A zoom camera rides in a small box on top of a robot's post. The box is open on one side; design what closes it and holds the camera.

- Datum: the box's tilt axis, which is square to the open side. x points to the rear.
- The open side measures 100 × 62 mm: x from −52 to 48, y ±31, with 3 mm corners. The outsides should be flush.
- The box has M3 threads, 7 mm deep, at (±28, ±27).
- The camera, 150 g, has M3 threads 7 mm deep at (±20, 0), level with the open side. It has no other support.
- A 3 mm cable leaves at (38, 0) through a grommet for a 9 mm hole.
- Rain and hosing; the joint is closed with sealant.
- Jolts of 3 g.

One per robot, 100 robots a year.

The camera's face lies level with the edge of the box, so one flat plate can close the box and carry the camera. The camera hangs on the plate by its own two screws, which needs no bracket inside.

Load hardly matters: 150 g at 3 g is 4.4 N. I choose 3 mm of 6061-T6 so that the plate stays flat on its sealant between screws up to 56 mm apart. With M3 × 8 screws it leaves 5 mm in the 7 mm threads, so none of them bottoms.

All six screw holes are 3.4 mm, four for the box and two for the camera. The camera's two lie inside the sealed edge, and the plate alone doesn't keep water from creeping past their screws and along the camera's face into the box. So I bed these two screws in sealant under their heads, fresh each time they are undone. The cable's hole is 9 mm. The outline repeats the box with its 3 mm corners.

Everything is a plain through-cut, so the laser makes the whole part in one go, with no tooling. Anodising follows for the weather.

The model, in build123d:

```python
"""Camera cover."""

from math import acos, sin, tan
from build123d import *

HOUSING_X = (-52, 48)
HOUSING_H = 62
HOUSING_SCREWS = [(x, y) for x in (-28, 28) for y in (-27, 27)]
ZOOM_SCREWS = [(-20, 0), (20, 0)]  # inside the sealed edge: bedded in sealant under their heads
CLEAR = {2: 2.4, 2.5: 2.9, 3: 3.4, 4: 4.5, 5: 5.5, 6: 6.6, 8: 9}
SIDES = {"+Z": Rot(0, 0, 0), "-Z": Rot(180, 0, 0), "+X": Rot(0, 90, 0), "-X": Rot(0, -90, 0), "+Y": Rot(-90, 0, 0), "-Y": Rot(90, 0, 0)}


def on(side, at, points=((0, 0),)):
    """Places on the face that looks to that side; a point gives the two other coordinates."""
    k = "XYZ".index(side[1])
    return [Pos(*p[:k], at, *p[k:]) * SIDES[side] for p in points]


def outline(points):
    """A face inside the corners (x, y) or (x, y, radius)."""
    corners = []
    for before, here, after in zip(points[-1:] + points[:-1], points, points[1:] + points[:1]):
        p, r = Vector(*here[:2]), here[2] if len(here) > 2 else 0
        u, v = (Vector(*before[:2]) - p).normalized(), (Vector(*after[:2]) - p).normalized()
        half = acos(max(-1, u.dot(v))) / 2
        corners.append((p + u * (r / tan(half)), p + (u + v).normalized() * (r / sin(half) - r), p + v * (r / tan(half))) if r else (p,))
    edges = []
    for corner, following in zip(corners, corners[1:] + corners[:1]):
        if len(corner) > 1:
            edges.append(Edge.make_three_point_arc(*corner))
        if (following[0] - corner[-1]).length > 1e-6:
            edges.append(Edge.make_line(corner[-1], following[0]))
    face = Face(Wire(edges))
    return face if face.normal_at().Z > 0 else -face


def box(x0, x1, y0, y1, r=0.0):
    return outline([(x0, y0, r), (x1, y0, r), (x1, y1, r), (x0, y1, r)])


def pad(face, start, end, along="Z", mode=Mode.ADD):
    """Extrudes a sketch between two coordinates of an axis; the sketch's axes are the two others."""
    plane = {"Z": Plane.XY.offset(start), "Y": Plane.XZ.offset(-start), "X": Plane.YZ.offset(start)}[along]
    way = Vector(*[(axis == along) * (end - start) for axis in "XYZ"])
    extrude(plane * face, amount=way.length, dir=way.normalized(), mode=mode)


def sink(places, profile):
    tool = Solid.revolve(Plane.XZ * outline([(0, 0), *profile]), 360, Axis.Z)
    add([tool.moved(place) for place in places], mode=Mode.SUBTRACT)


def holes(places, d, depth):
    sink(places, [(d / 2, 0), (d / 2, -depth), (0, -depth)])


CAMERA_PORT = (38, 0)

with BuildPart() as cover:
    pad(box(*HOUSING_X, -HOUSING_H / 2, HOUSING_H / 2, 3), 0, 3)
    holes(on("+Z", 3, HOUSING_SCREWS + ZOOM_SCREWS), CLEAR[3], 3)
    holes(on("+Z", 3, [CAMERA_PORT]), 9, 3)

result = cover.part
```
